This is the still handle of a one-hand cable cutter. It straddles a steel tang 12.2 mm thick and is held by two 5 mm pins. Taking the front pin as datum, the second lies 14 mm behind; the tang ends 18.5 mm behind, and reaches 8.3 mm towards the palm side and 10.4 mm towards the other handle. The hand presses with up to 400 N about 120 mm behind the datum. A soft sleeve is pushed on from the rear, reaches to 25.5 mm behind the datum, and must not creep off. The pins may not stand proud of the sides. The head's shoulder stands 11.5 mm ahead of the datum. A wire bail locks the other handle shut; swung back, it rests against this handle's front corner, 10.8 mm ahead of the datum and 11.6 mm towards the other handle. Use is outdoors, with an oily wipe afterwards. Yearly need: 8,000.

A channel suits this: it straddles the tang without a joint and is light for its stiffness. It is blanked and pressed from 2 mm C45 strip, drilled and blackened.

Over the tang it is 16.6 mm wide outside, which leaves 0.2 mm at each side. Behind the tang it narrows to 11.4 mm and then to 9.9 mm at the tail, so the sleeve slides on from the thin end. Two small barbs on each open edge face forwards and catch it.

The two pins take the hand's load as a couple: 400 N × 113 mm / 14 mm = 3.2 kN, or about 3.4 kN on the rear pin with its share of the direct load. That is some 90 MPa in double shear. Both holes are countersunk to 6 mm on both sides, so the pins can be riveted flush. The spine has 4 mm outer corners, which press without cracking and suit the palm.

The front end stops 0.7 mm short of the head's shoulder. The open edge repeats the other handle's, hooked notch included; the bail catches in that one, and nothing hooks in here.

The model, in CadQuery:

```python
"""Fixed handle."""

import cadquery as cq

BLADE_T = 7
PAWL_T = 5
SHEET = 2
PLAY = 0.1
LOOSE = 0.2
ROOM = PAWL_T + 2 * PLAY  # BLADE_T + ROOM is the tang's thickness
WIDE = BLADE_T + ROOM + 2 * (LOOSE + SHEET)
SPINE = 12.2
SPINE_R = 4
HOLE_PITCH = 14
TANG_PIN_D, TANG_HEAD_D = 5, 6
SHANK = [(30, SPINE, WIDE), (-19, SPINE, WIDE), (-23, SPINE, 11.4)]  # x, spine, width
TAIL = [SHANK[-1], (-35, 11.9, 11.3), (-60, 10.1, 11), (-85, 9.4, 10.7), (-110, 10.2, 10.4), (-135, 13, 10.1), (-152, 14.2, 9.9)]
EDGE = [(-150, 16), (-150, -0.7, 4), (-110, -6.4, 200), (-85, -7.2, 200), (-41, -6.5, 40), (-18.5, -10.7, 30),
        (-6.7, -11.2, 1), (-4.5, -5.9, 2), (1.9, -8.5, 1), (-1.1, -11.4, 0.4)]  # ends in the hooked notch
BARBS = [(-50, -6.2), (-72, -6.6)]
BARB = [(0, 0), (-6, 0), (0, -1.3, 0.4)]
FIXED_END = [(10.8, -11.6, 1), (10.8, 16)]


def outline(corners):
    points = [c[:2] for c in corners]
    sketch = cq.Sketch().polygon(points + points[:1])
    for x, y, radius in (c for c in corners if len(c) == 3):
        sketch = sketch.vertices(cq.selectors.NearestToPointSelector((x, y, 0))).fillet(radius).reset()
    return sketch


def channel(inset):
    """The solid inside a handle's outer (0) or inner (SHEET) face."""

    def section(x, spine, width):
        middle = spine - (36 + inset) / 2
        wire = cq.Workplane("YZ", origin=(x, middle, 0)).rect(36 - inset, width - 2 * inset).val()
        return wire.fillet2D(SPINE_R - inset, wire.Vertices())

    def form(rows, ruled):
        loft = cq.Solid.makeLoft([section(*row) for row in rows], ruled)
        # a closed shell made into a solid faces outward, whichever way the loft runs
        return cq.Workplane(obj=cq.Solid.makeSolid(cq.Shell.makeShell(loft.Faces())))

    return form(SHANK, True).union(form(TAIL, False))


FIXED_HOLES = [(0, 0), (-HOLE_PITCH, 0)]

part = (
    cq.Workplane("XY", origin=(0, 0, -WIDE))
    .placeSketch(outline(EDGE + FIXED_END))
    .extrude(2 * WIDE)
    .pushPoints(BARBS)
    .placeSketch(outline(BARB))
    .extrude(2 * WIDE)
    .intersect(channel(0))
    .cut(channel(SHEET))
)

for side in (1, -1):
    face = cq.Plane(origin=(0, 0, side * WIDE / 2), xDir=(1, 0, 0), normal=(0, 0, side))
    part = (
        part.copyWorkplane(cq.Workplane(face))
        .pushPoints(FIXED_HOLES)
        .cskHole(TANG_PIN_D, TANG_HEAD_D, 90)
    )

result = part
```
